- Closes the top of a hanging robot's control chamber and carries a smaller top cone. 200 a year.
- Datum: the chamber's vertical axis and its flat rim.
- Rim: mouth radius 330 mm, outer radius 368 mm. An O-ring lies in the rim at radius 339 mm. Twelve M5 threads at radius 350 mm, the first at 15°.
- Top cone: seats 58 mm above the rim. Its foot covers radii 102 to 130 mm, with six M4 screws at radius 117 mm, the first at 0°. This joint needs its own seal, and the foot is flat.
- Cables run under the lid: outside radius 125 mm nothing may hang more than 9 mm below the rim plane. One cable clip, at radius 200 mm and 306°, comes within 7 mm of that plane. Between 315° and 346°, from radius 125 to 236 mm, motor cables rise to within 3 mm of it, so nothing may hang there. Inside radius 125 mm one motor cable rises 2 mm above the plane, so the lid must be hollow there.
- Hosed down, IP65; rooms up to 40 °C.

The lid has to span 660 mm, stay flat on a long O-ring and lift a second sealed seat by 58 mm. One sand casting in A356 gives disc, drum and ribs without a seam to leak.

- The disc is 7 mm thick with a radius of 364 mm, just inside the rim. Six ribs, 7 mm wide and 8 mm deep, stiffen it from below. They stand 60° apart from 0°, so the one at 300° passes beside the clip, and the motor cables rise between it and the one at 0°. They end at radius 320 mm, 10 mm short of the mouth, so the lid drops on freely.
- The drum's wall is about 7 mm, but its top ring is 14 mm. The M4 holes, about 11.6 mm deep with their drill tips, stay blind and let no water in.
- The top face has a groove 3 mm wide and 1.6 mm deep at radius 108 mm. It squeezes a 2 mm O-ring by 20 %, inside the screws.
- Both joint faces are machined; the rest stays as cast under paint.

The part in FreeCAD (millimetres):

```python
"""Lid."""

import math

import FreeCAD as App
import Part
from FreeCAD import Vector

PITCH = {3: 0.5, 4: 0.7, 5: 0.8, 6: 1.0, 16: 2.0}
CLEAR = {3: 3.4, 4: 4.5, 5: 5.5, 6: 6.6}
DRAFT = 1
LEAN = math.tan(math.radians(DRAFT))
SEAL_GROOVE = {2: (3, 1.6), 3: (4, 2.3)}  # width and depth by the O-ring's cord: squeezed by 20 and 23 %
TOP_Z = 327
MOUTH_R = 330
LID_R, LID_T, LID_SCREW_R, LID_SCREWS = 364, 7, 350, 12
DRUM_R, DRUM_Z, DRUM_MOUTH = 127, 385, 95
RIB = (7, 8, 6)  # width, depth, count
HAT_SCREW_R = 117
HAT_SCREWS = 6
SEAT_RING, SHORT_THREAD = 14, 8.5  # the drum is this thick at the top, so that its M4 holes stay blind
DRUM_SEAL = (214, 2)


def polar(radius, angle):
    return radius * math.cos(math.radians(angle)), radius * math.sin(math.radians(angle))


def ring_of(radius, count, first=0):
    return [polar(radius, first + 360 * k / count) for k in range(count)]


LID_HOLES = ring_of(LID_SCREW_R, LID_SCREWS, 15)
HAT_HOLES = ring_of(HAT_SCREW_R, HAT_SCREWS)


def profile(corners):
    """A closed face in the XZ plane through corners (x, z) or (x, z, fillet radius)."""
    points = [Vector(c[0], 0, c[1]) for c in corners]
    starts, ends, arcs = [], [], []
    for i, corner in enumerate(corners):
        point = points[i]
        if len(corner) == 2:
            starts.append(point)
            ends.append(point)
            arcs.append(None)
            continue
        radius = corner[2]
        back = (points[i - 1] - point).normalize()
        ahead = (points[(i + 1) % len(points)] - point).normalize()
        half = back.getAngle(ahead) / 2
        reach = radius / math.tan(half)
        middle = point + (back + ahead).normalize() * (radius / math.sin(half) - radius)
        starts.append(point + back * reach)
        ends.append(point + ahead * reach)
        arcs.append(Part.Arc(starts[-1], middle, ends[-1]).toShape())
    edges = []
    for i in range(len(points)):
        if arcs[i]:
            edges.append(arcs[i])
        edges.append(Part.LineSegment(ends[i], starts[(i + 1) % len(points)]).toShape())
    return Part.Face(Part.Wire(edges))


def turned(corners):
    return profile(corners).revolve(Vector(0, 0, 0), Vector(0, 0, 1), 360)


def round_groove(bore, cord, z):
    (width, depth), radius = SEAL_GROOVE[cord], (bore + cord) / 2
    return turned([(radius - width / 2, z), (radius + width / 2, z), (radius + width / 2, z - depth), (radius - width / 2, z - depth)])


def drill_depth(size, thread):
    return thread + 3 * PITCH[size]


def tip(d):
    return 0.3 * d  # of a 118 degree drill


def holes(spots, z, d, depth):
    return [Part.makeCylinder(d / 2, depth + 2, Vector(x, y, z - depth - 1)) for x, y in spots]


def tapped(spots, z, size, thread):
    core, depth = size - PITCH[size], drill_depth(size, thread)
    tool = turned([(0, 0), (size / 2, 0), (size / 2, -thread), (core / 2, -thread), (core / 2, -depth), (0, -depth - tip(core))])
    return [tool.translated(Vector(x, y, z)) for x, y in spots]


def lid_casting():
    """The lid stands on z = 0."""
    high, inner = DRUM_Z - TOP_Z, DRUM_R - LID_T
    body = turned([(LID_R, 0), (LID_R - LID_T * LEAN * 2, LID_T, 1.5), (DRUM_R + 2, LID_T, 5), (DRUM_R, high), (DRUM_MOUTH, high),
                   (DRUM_MOUTH + 0.5, high - SEAT_RING), (inner, high - SEAT_RING, 1), (inner + 2, 0, 5)])
    width, depth, count = RIB

    def rib_outline(inset, z):
        x1, x2, y = DRUM_R + 4 + inset, MOUTH_R - 10 - inset, width / 2 - inset
        return Part.makePolygon([Vector(x1, -y, z), Vector(x2, -y, z), Vector(x2, y, z), Vector(x1, y, z), Vector(x1, -y, z)])

    rib = Part.makeLoft([rib_outline(0, 0), rib_outline(depth * math.tan(math.radians(5)), -depth)], True, True)
    ribs = [rib.rotated(Vector(0, 0, 0), Vector(0, 0, 1), 360 * k / count) for k in range(count)]
    body = body.multiFuse(ribs).removeSplitter()
    roots = [e for e in body.Edges if abs(e.CenterOfMass.z) < 0.01 and DRUM_R < e.CenterOfMass.Length < MOUTH_R - 9]
    return body.makeFillet(2.5, roots)


part = lid_casting()
part = part.cut(holes(LID_HOLES, LID_T, CLEAR[5], LID_T))
part = part.cut(tapped(HAT_HOLES, DRUM_Z - TOP_Z, 4, SHORT_THREAD))
part = part.cut(round_groove(*DRUM_SEAL, DRUM_Z - TOP_Z))

result = part
Part.show(result)
```
